- Datum: the point where a drone's skid and leg axes cross, at 90°.
- Skid: an 18 mm carbon-laminate tube that runs through and stays for good.
- Leg: a 16 mm carbon-laminate tube, its end 14 mm from the datum, with a 3.4 mm cross hole at 32 mm, parallel to the skid. It must be removable.
- Below: foam sleeves hold the skid's axis 17 mm above the ground; the part must not touch down first.
- Beside: a sleeve lies from 31 to 181 mm along the skid.
- Load: 108 N upward at rest, with the leg leaning 25° from upright; touchdowns at 1 m/s.
- Mud and water.
- Make 800 a year.

The part joins two tubes at a right angle, one fixed and one removable. I mill it from 24 mm flat bar in 6061-T6; 800 a year don't call for a casting tool.

The skid's bore is 18.1 mm and 24 mm long, which leaves 0.05 mm all round for adhesive. The body is rounded to 12 mm about the skid, so it stays 5 mm above the ground before the foam is squeezed, and 19 mm from the sleeve.

The leg's socket has a 16.1 mm bore from 14 to 46 mm, so 32 mm of tube are held, twice its diameter. An M3 bolt through the cross hole keeps the leg in, and undoing it frees the leg. The part is anodised, and the leg and its bolt go in greased: the socket opens upward, and water standing in it would corrode the aluminium against the carbon and seize the leg. The stem is 22 mm outside, so both bores have walls of about 3 mm.

On slippery ground the sideways moment at the socket's mouth is 108 N x sin 25° x 46 mm = 2.1 N m at rest. The ground pushes on the sleeve, whose middle is 106 mm along the skid, so up to 108 N x 106 mm = 11.4 N m comes lengthwise, if the skid passes none of it on to the next leg.

A touchdown at 1 m/s that ends within 5 mm slows each leg's 11 kg at 100 m/s² on average; with the weight that is 1.2 kN. Foam pushes harder the further it is squeezed, so the peak is about twice that, 2.4 kN. It gives up to 254 N m lengthwise and 47 N m sideways, together 259 N m. On the stem's 745 mm³ this is 347 MPa, against a yield strength of 240 MPa, so as drawn the stem can bend at touchdown. Because the leg leans, 254 N m x sin 25° = 107 N m also twists it in its socket. That puts 6.7 kN on the M3 bolt at each side of the leg, about twice what it bears.

A thicker stem alone would not save the bolt, so the lever must go. Each leg needs two sleeves of 75 mm in place of the one of 150 mm, from 15 to 90 mm on either side of it; the next leg is 186 mm away, so they fit. On level ground their pushes balance lengthwise, and the 47 N m that is left puts 63 MPa in the stem.

The part in build123d (millimetres):

```python
"""Skid tee. The origin is the datum; the skid runs along Z, and the leg rises along +X."""

import math
from build123d import *

M3_CLEAR = 3.4
SKID_D = 18
STRUT_D = 16
GLUE = 0.1                  # on each tube's diameter: room for the skid's adhesive, and play for the leg, which is not bonded
TEE_W, TEE_STEM, TEE_L, TEE_STOP = 24, 22, 46, 14
UP = (Align.CENTER, Align.CENTER, Align.MIN)


def sin(degrees):
    return math.sin(math.radians(degrees))


def tan(degrees):
    return math.tan(math.radians(degrees))


def outline(corners):
    """A face through corners (x, y) or (x, y, radius)."""
    spots, runs, edges = [Vector(*c[:2]) for c in corners], [], []
    for k, (corner, here) in enumerate(zip(corners, spots)):
        back, on = (spots[k - 1] - here).normalized(), (spots[(k + 1) % len(spots)] - here).normalized()
        radius, half = (corner[2] if len(corner) > 2 else 0), back.get_angle(on) / 2
        reach = radius / tan(half)
        runs.append((here + back * reach, here + (back + on).normalized() * (radius / sin(half) - radius) if radius else None, here + on * reach))
    for (start, middle, end), following in zip(runs, runs[1:] + runs[:1]):
        if middle is not None:
            edges.append(Edge.make_three_point_arc(start, middle, end))
        if (following[0] - end).length > 1e-4:
            edges.append(Edge.make_line(end, following[0]))
    face = Face(Wire(edges))
    return face if face.normal_at().Z > 0 else -face


def both_y(corners):
    """Corners on the +y side, and their mirror image."""
    return corners + [(c[0], -c[1], *c[2:]) for c in corners[::-1] if c[1]]


def prism(face, low, high, plane=Plane.XY, mode=Mode.ADD):
    extrude(plane.offset(low) * face, amount=high - low, dir=plane.z_dir, mode=mode)


def holes(points, d, low, high, plane=Plane.XY):
    with Locations(plane.offset(low)), Locations(*points):
        Cylinder(d / 2, high - low, align=UP, mode=Mode.SUBTRACT)


TEE_BOLT = 32


def tee_plan():
    return outline(both_y([(-TEE_W / 2, TEE_W / 2, TEE_W / 2), (TEE_STOP - 1, TEE_W / 2)]))


def stem(start, stop):
    """A round socket along X for a 16 mm tube."""
    r, lead = (STRUT_D + GLUE) / 2, 0.4
    revolve(outline([(start, 0), (start, TEE_STEM / 2), (TEE_L - lead, TEE_STEM / 2), (TEE_L, TEE_STEM / 2 - lead), (TEE_L, 0)]), Axis.X)
    revolve(outline([(stop, 0), (stop, r), (TEE_L - lead, r), (TEE_L, r + lead), (TEE_L, 0)]), Axis.X, mode=Mode.SUBTRACT)


plan = tee_plan()
through_d = SKID_D
bolt_at = TEE_BOLT
bolt_plane = Plane.XY

with BuildPart() as piece:
    prism(plan, -TEE_W / 2, TEE_W / 2)
    stem(TEE_STOP - 1, TEE_STOP)
    holes([(0, 0)], through_d + GLUE, -TEE_W / 2, TEE_W / 2)
    holes([(bolt_at, 0)], M3_CLEAR, -TEE_W / 2, TEE_W / 2, bolt_plane)

result = piece.part
```
